- One sheet of the iron core that carries a servo motor's magnets and closes their flux.
- Datum: shaft axis, with angles from the middle of one magnet.
- Shaft seat: 34 mm, knurled, core pressed on.
- Magnets: ten per row, 15 mm wide, flat underneath and 3.6 mm thick at the middle; their outside must lie on a 58.2 mm circle.
- Three rows make a core 59.85 mm long. Each row is turned 2° from the last, using the same sheet throughout.
- Rows are threaded on a mandrel with a single 3 mm round key.
- Sheets of a row must hold together when handled.
- Speed to 5000 rpm; the stator's field ripples through the iron.
- 1,026,000 sheets a year.

Ripple in the field would drive eddy currents through solid iron, so the core is stacked from 0.35 mm M270-35A, stamped in a progressive die.

The outline has ten flats at 29.1 - 3.6 = 25.5 mm from the axis. A 0.5 mm pip at each corner leaves 15.1 mm between pips, which places a 15 mm magnet without measuring. The bore is 33.92 mm, for 0.08 mm of grip.

Three 3 mm notches in the bore, at 20°, 160° and 270°, give the three row positions. Measured against the 36° pole pitch they fall 2° apart, so one die makes every sheet.

Five half-sheared pegs, 2 mm across and 0.2 mm high, lock each sheet into the next. Between them lie five 4 mm holes. Successive rows are turned about three poles, so the end pegs of one enter the holes of the next. Two of the holes also pilot the strip.

The model, in CadQuery:

```python
"""Rotor lamination."""

from math import atan2, cos, degrees, hypot, radians, sin
import cadquery as cq

CORE_SEAT_D = 34
SHEET = 0.35
LOCK_D = 2
LOCK_H = 0.2
LOCK_GRIP = 0.02
POLES, ROWS, SKEW = 10, 3, 2
PACK_TURN, INDEX_D = 108, 3  # besides its skew each pack is turned three poles on, so that its pegs enter the holes of the last
CORE_FLAT, CORE_GRIP, CORE_HOLE_D, CORE_HOLE_R, PIP_W, PIP_H = 25.5, 0.08, 4, 21.3, 1.4, 0.5


def polar(r, angle):
    return r * cos(radians(angle)), r * sin(radians(angle))


def turned_by(point, angle):
    return polar(hypot(*point), degrees(atan2(point[1], point[0])) + angle)


def ring_of(r, count, start=0):
    return [polar(r, start + 360 * k / count) for k in range(count)]


def interlocked(sheet, spots):
    """A lamination with a peg above and a pit below at each spot."""
    pegs = (
        cq.Workplane("XY", origin=(0, 0, SHEET))
        .pushPoints(spots)
        .circle((LOCK_D + LOCK_GRIP) / 2)
        .extrude(LOCK_H)
    )
    pits = cq.Workplane("XY").pushPoints(spots).circle(LOCK_D / 2).extrude(LOCK_H)
    return sheet.union(pegs).cut(pits)


def core_outline():
    """Ten flats for the magnets, the first facing +x, with a pip at each corner that locates them."""
    half = 180 / POLES
    foot = (CORE_FLAT - PIP_W / 2 * sin(radians(half))) / cos(radians(half))
    pip = [(foot, -PIP_W / 2), (foot + PIP_H, -PIP_W / 2), (foot + PIP_H, PIP_W / 2), (foot, PIP_W / 2)]
    return [turned_by(p, half * (2 * k + 1)) for k in range(POLES) for p in pip]


def skew(row):
    return SKEW * (row - (ROWS - 1) / 2)


def pack_angle(row):
    return skew(row) + PACK_TURN * row


CORE_BORE, KEY_ANGLE = CORE_SEAT_D - CORE_GRIP, 180 / POLES
CORE_NOTCHES = [polar(CORE_BORE / 2, KEY_ANGLE - pack_angle(row)) for row in range(ROWS)]
CORE_HOLES, CORE_LOCKS = (ring_of(CORE_HOLE_R, POLES // 2, start) for start in (0, 360 / POLES))
CORE_CORNER_R = CORE_FLAT / cos(radians(180 / POLES))  # where the flats would meet; only the pips reach beyond

core = (
    cq.Workplane("XY")
    .circle(CORE_BORE / 2)
    .polyline(core_outline())
    .close()
    .extrude(SHEET)
    .edges("|Z")
    .filter(lambda e: hypot(e.Center().x, e.Center().y) > CORE_CORNER_R)
    .fillet(0.2)
)
for spots, d in ((CORE_HOLES, CORE_HOLE_D), (CORE_NOTCHES, INDEX_D)):
    core = core.cut(cq.Workplane("XY").pushPoints(spots).circle(d / 2).extrude(SHEET))

result = interlocked(core, CORE_LOCKS)
```
